- Turning stub axle for an undriven, steered wheel on a 32 kg loaded carrier; four a year.
- z = 0 is the inner face of the wheel bearings, z outward.
- Two 6001 bearings (12 × 28 × 8) side by side, z = 0 to 16. Behind them is a recess 22 mm across and 3 mm deep.
- A hexagon hub with a 12 mm bore fills z = 16 to 31. A 4 mm m6 cross pin at z = 26 locks it to the axle.
- The wheel's web, with a 12.4 mm hole, fills z = 31 to 37. An M12 × 1.75 nut, 10 mm high, clamps it.
- Loads: 235 N upward at z = 30 in a bump. In a corner, 60 N sideways at the tyre's foot, 80 mm below the axis.
- Rain and wet grass.

One nut should clamp the whole stack, so the axle needs a shoulder at one end and a thread at the other. The shoulder is a collar 16 mm across and 2 mm thick. It bears on the inner ring only and fits the recess with 1 mm to spare behind.

The 11.99 mm journal runs through the bearings and into the hub as far as z = 30, then tapers over 1 mm. A 9.4 mm relief follows inside the wheel's web, so the thread is full before the nut starts at z = 37. The end at z = 51 leaves 4 mm beyond the nut.

The weak section is the 3.98 mm cross hole, reamed to hold the pin. The cornering moment of 60 N × 80 mm = 4.8 N m gives about 65 MPa there, which is low for 42CrMo4. Journal and thread are turned on a centre, and zinc keeps off rust.

The part in FreeCAD (millimetres):

```python
"""Front axle."""

import FreeCAD as App
import Part
from FreeCAD import Vector

HEX_H = 11
HEX_BOSS = 4
AXLE_D, AXLE_COLLAR, AXLE_THREAD = 12, 2, 20
HUB_BEARING = (12, 28, 8)  # 6001
SEAT_Y = 160  # inner face of the wheel bearings
HUB_FACE_Y = SEAT_Y + 2 * HUB_BEARING[2]
WEB_Y = HUB_FACE_Y + HEX_BOSS + HEX_H
DRIVE_PIN_Y = WEB_Y - 5
GRIP = {4: 3.98}  # a reamed hole that holds an m6 pin
X = Vector(1, 0, 0)


def turned(*profile):
    """Revolves a profile of (radius, z) about z."""
    points = [Vector(r, 0, z) for r, z in profile]
    face = Part.Face(Part.makePolygon(points + points[:1]))
    return face.revolve(Vector(0, 0, 0), Vector(0, 0, 1), 360)


def axle_profile():
    """From the collar outward; z = 0 is the collar's face. The thread is M12."""
    r, journal = AXLE_D / 2, WEB_Y - SEAT_Y
    end = journal + AXLE_THREAD
    return [(8, -AXLE_COLLAR), (8, 0), (r - 0.005, 0), (r - 0.005, journal - 1), (4.7, journal), (4.7, journal + 3), (r, journal + 4.3), (r, end - 1.3), (4.7, end), (0, end)]


axle = turned((0, -AXLE_COLLAR), *axle_profile())
axle = axle.cut(Part.makeCylinder(GRIP[4] / 2, 20, Vector(-10, 0, DRIVE_PIN_Y - SEAT_Y), X))

result = axle
Part.show(result)
```
